The nose of a multicopter's plastic canopy must be drawn onto its rim seal by a screw through a sloping facet. This part receives that screw.

Datum: the midpoint between two M3 bolts, 41 mm apart, on a flat plate. Distances run outward and up from it.

- The bolts' heads may clamp the part to the plate.
- The facet's inner face passes 7.7 mm outward, 12.8 mm up. It leans back toward the datum, 35° from vertical.
- The M3 screw comes from outside, square to the facet, and there is no access from behind.
- The facet bows slightly outward and may be drawn in by up to 1 mm.
- Below the facet the canopy's upright skirt stands 11.6 mm outward, and nothing may touch it.
- Pull along the screw: 30 N.
- Yearly need: 200.

The facet leans back over the bolts, so the tab has to be bent past square, to 35° beyond upright. I use 1.5 mm aluminium sheet, laser cut with a single bend.

The bend's radius matters here. With 4 mm inside, the bend reaches 10.9 mm outward and clears the skirt. With 1.5 mm it would reach about 13 mm and foul it.

The foot is a bar of 50 x 9 mm with two 3.4 mm holes. The tab is 10 mm wide and carries a 4.2 mm hole for a pressed-in M3 nut, drilled after bending. It lies 0.6 mm behind the facet, so the screw pulls the bow flat before it seats.

A pull of 30 N has its longest lever, 9.4 mm, part-way round the bend. On a 10 x 1.5 mm section that makes 75 MPa, well inside what the sheet stands.

The model, in FreeCAD:

```python
"""Front bracket. Its tab leans back under the canopy's facet; the origin lies on the top plate, in line with the tab's outside."""

import math
import FreeCAD as App
import Part
from FreeCAD import Vector

CLEAR = {3: 3.4, 4: 4.5, 5: 5.5}  # clearance holes
SHELL_WALL = 1.2
FRONT_SCREW_R, FRONT_SCREW_Z, FRONT_LEAN = 182.7, 34, 35  # over the front arms the skirt is low, and a black screw through the facet above it holds the nose on the seal
PLATE_T = 2
SOCKET_IN = 130
SOCKET_L = 50
SOCKET_H = 18.5
SOCKET_R = SOCKET_IN + SOCKET_L / 2
SOCKET_BOLTS = [(x, y) for x in (-19, 19) for y in (-20.5, 20.5)]
TOP_Z = SOCKET_H + PLATE_T
CLINCH_HOLE = 4.2
BRACKET_T = 1.5
FRONT_BEND, FRONT_TAB, FRONT_EDGE, FRONT_GAP = 4, 10, 4.5, 0.6  # the front brackets; their holes lie so far from the edge, and their screws draw the bowed facet down by the gap


def polar(r, angle):
    return r * math.cos(math.radians(angle)), r * math.sin(math.radians(angle))


FRONT_SCREW = App.Placement(Vector(FRONT_SCREW_R, 0, FRONT_SCREW_Z), App.Rotation(Vector(0, 1, 0), 90 - FRONT_LEAN))

BRACKET_BOLT_X, BRACKET_BOLT_Y = SOCKET_R + SOCKET_BOLTS[-1][0], SOCKET_BOLTS[-1][1]
FRONT_FACE = FRONT_SCREW.multVec(Vector(0, 0, -SHELL_WALL - FRONT_GAP))  # the tab's outside, at its hole
FRONT_RISE = (FRONT_FACE.z - TOP_Z) / math.cos(math.radians(FRONT_LEAN))  # along the tab, from its heel to its hole
FRONT_HEEL = FRONT_FACE.x + FRONT_RISE * math.sin(math.radians(FRONT_LEAN))
FRONT_BOLT_X = BRACKET_BOLT_X - FRONT_HEEL


def front_foot():
    """A bar under the heads of the two M3 bolts."""
    width, length = 2 * FRONT_EDGE, 2 * (BRACKET_BOLT_Y + FRONT_EDGE)
    foot = Part.makeBox(width, length, BRACKET_T, Vector(FRONT_BOLT_X - width / 2, -length / 2, 0))
    foot = foot.makeFillet(3, [e for e in foot.Edges if e.BoundBox.ZLength > BRACKET_T / 2])
    for y in (-BRACKET_BOLT_Y, BRACKET_BOLT_Y):
        foot = foot.cut(Part.makeCylinder(CLEAR[3] / 2, BRACKET_T + 2, Vector(FRONT_BOLT_X, y, -1)))
    return foot


def side_point(x, z):
    return Vector(x, -FRONT_TAB / 2, z)


def bend(r):
    """The three points of an arc about the bend's centre, from the foot to the tab."""
    outer = FRONT_BEND + BRACKET_T
    cx = -outer * math.tan(math.radians(90 + FRONT_LEAN) / 2)
    points = []
    for angle in (-90, (FRONT_LEAN - 90) / 2, FRONT_LEAN):
        px, pz = polar(r, angle)
        points.append(side_point(cx + px, outer + pz))
    return points


(x, z), (dx, dz) = polar(FRONT_RISE + FRONT_EDGE, 90 + FRONT_LEAN), polar(BRACKET_T, FRONT_LEAN)
outside, inside = bend(FRONT_BEND + BRACKET_T), bend(FRONT_BEND)
foot_bottom, foot_top = side_point(FRONT_BOLT_X, 0), side_point(FRONT_BOLT_X, BRACKET_T)
tab_outside, tab_inside = side_point(x, z), side_point(x - dx, z - dz)
side = Part.Wire([
    Part.makeLine(foot_bottom, outside[0]),
    Part.Arc(*outside).toShape(),
    Part.makeLine(outside[2], tab_outside),
    Part.makeLine(tab_outside, tab_inside),
    Part.makeLine(tab_inside, inside[2]),
    Part.Arc(*inside[::-1]).toShape(),
    Part.makeLine(inside[0], foot_top),
    Part.makeLine(foot_top, foot_bottom),
])
part = Part.Face(side).extrude(Vector(0, FRONT_TAB, 0))
part = part.fuse(front_foot()).removeSplitter()

axis = FRONT_SCREW.Rotation.multVec(Vector(0, 0, 1))
hole = FRONT_FACE - Vector(FRONT_HEEL, 0, TOP_Z)
part = part.cut(Part.makeCylinder(CLINCH_HOLE / 2, 6, hole - axis * 3, axis))

result = part
Part.show(result)
```
